This part links a steering rack to a front wheel's knuckle through two bought rod ends, and sets the wheel's toe.

- Distance between the rod ends' ball centres: 248 mm nominal, adjustable by several millimetres with both ends connected.
- Rod ends: M12 × 1.75 male, one right-hand (at the wheel) and one left-hand (at the rack). Each shank ends 63 mm from its ball centre and is threaded over its last 36 mm.
- Each has a 6 mm thin lock nut.
- Adjustment is made with an ordinary spanner, from the wheel's side.
- Load: 5 kN, push or pull.
- Exposed to stones and mud.
- 60 a year.

Turning the rod must lengthen or shorten the link, so it is tapped right-hand at one end and left-hand at the other. One turn moves the balls 3.5 mm.

I use 20 mm bright C45 bar, faced to 160 mm. Each shank then sits 19 mm deep in a 26 mm thread, which leaves 7 mm to screw in at each end. The thinnest ring, round the thread, has 201 mm² and sees 25 MPa. Buckling is no danger either: even if the whole link were as thin as the M12 thread's root, it would hold about 15 kN.

Two milled flats, 17 mm across and 24 mm long, take the spanner. They lie toward the wheel, where it can reach, and end 8 mm short of the drilled hole, so they are cut into solid bar. The rod is powder coated with its threads and both end faces masked: under a lock nut the coat would creep, and the nut would work loose.

CAD program (build123d, mm):

```python
"""Tie rod."""

from build123d import *

Z = Vector(0, 0, 1)
SIDES = (1, -1)  # along z the wheel's end and the rack's end; along x the two flats
CUT = Mode.SUBTRACT
TIE_ROD_D, TIE_ROD_L, TIE_ROD_THREAD = 20, 160, 26
TIE_FLATS, TIE_FLATS_L, TIE_FLATS_AT = 17, 24, 30  # for a spanner; they lie toward the outer end, whose thread is the right-hand one
TAP_ROOM = 4


def holes(points, way, d, depth, above=0):
    """Holes that start at the points and go against way."""
    add([Solid.make_cylinder(d / 2, depth + above, Plane(Vector(p) + way * above, z_dir=-way)) for p in points], mode=CUT)


def outline(points, plane=Plane.XY):
    """A sketch through corners (u, v); (u, v, r) rounds that corner."""
    with BuildSketch(plane) as sketch:
        with BuildLine():
            Polyline(*(p[:2] for p in points), close=True)
        make_face()
        for u, v, r in (p for p in points if len(p) == 3):
            fillet(sketch.vertices().sort_by_distance((u, v, 0))[0], r)
    return sketch.sketch


def spun(points, mode=Mode.ADD):
    """Revolves a half section (radius, z) about z."""
    revolve(outline(points, Plane.XZ), Axis.Z, mode=mode)


r, half = TIE_ROD_D / 2, TIE_ROD_L / 2
with BuildPart() as part:
    spun([(0, -half), (r - 1, -half), (r, 1 - half), (r, half - 1), (r - 1, half), (0, half)])
    for s in SIDES:
        holes([Z * half * s], Z * s, 12, TIE_ROD_THREAD)
        holes([Z * half * s], Z * s, 10.2, TIE_ROD_THREAD + TAP_ROOM)
    with Locations(*((s * (TIE_FLATS / 2 + r), 0, TIE_FLATS_AT) for s in SIDES)):
        Box(TIE_ROD_D, TIE_ROD_D, TIE_FLATS_L, mode=CUT)

result = part.part
```
